This member forms the rear edge of the standing platform on a small tracked vehicle. A rider of up to 120 kg steps on and off over it, often with all his weight on the edge.

Two bearers, 25 mm wide and 38 mm high, meet its front face, 295 mm to each side of the machine's centreline. A 3 mm deck plate, 644 mm wide at this edge, lies flush on top of it and the bearers. A 51 mm square drawbar tube passes underneath on the centreline and is fixed to it.

The running tracks' inner edges are 360 mm from the centreline on both sides, and this member must stay at least 25 mm clear of them. The ends can be touched by hands and shins. Mud and rain all year; five a year.

The rider's whole weight in mid-span is the worst case. Between the bearers, 1,200 N × 590 / 4 = 177 N m. A 38.1 square S355 tube with a 3 mm wall has a modulus of about 4.25 cm³ and sees 42 MPa, even if the drawbar tube gives no support.

A tube 38.1 high matches the bearers, so the deck lies flat over all of them and the drawbar meets a level underside.

It is 644 long, as wide as the deck at this edge. That supports the plate right out to its corners and leaves 38 to each track.

The tube is sawn square and needs no holes, because everything is welded to it. Both ends stay open, so their edges are filed by 0.3 where a hand or shin may touch them. Paint follows after welding.

CAD program (CadQuery, mm):

```python
"""Deck tail tube."""

import cadquery as cq

TUBE = 38.1
WALL = 3
EDGE_BREAK = 0.3  # cut edges that a hand meets are chamfered so much; small pieces are tumbled
DECK_HALF = 322


def tube(w, h, length, wall=WALL):
    """Box section along x from 0: w across, h high."""
    outer = cq.Workplane("YZ").rect(w, h).extrude(length).edges("|X").fillet(wall + 2)
    bore = (
        cq.Workplane("YZ")
        .rect(w - 2 * wall, h - 2 * wall)
        .extrude(length)
        .edges("|X")
        .fillet(2)
    )
    return outer.cut(bore)


def dressed(section, *ends):
    """A sawn section whose open ends, the first (0) or the last (-1) along x, are filed by hand."""
    for end in ends:
        section = section.faces(f">X[{end}]").edges().chamfer(EDGE_BREAK)
    return section


DECK_TAIL_TUBE = dict(w=TUBE, h=TUBE, length=2 * DECK_HALF)

result = dressed(tube(**DECK_TAIL_TUBE), 0, -1)
```
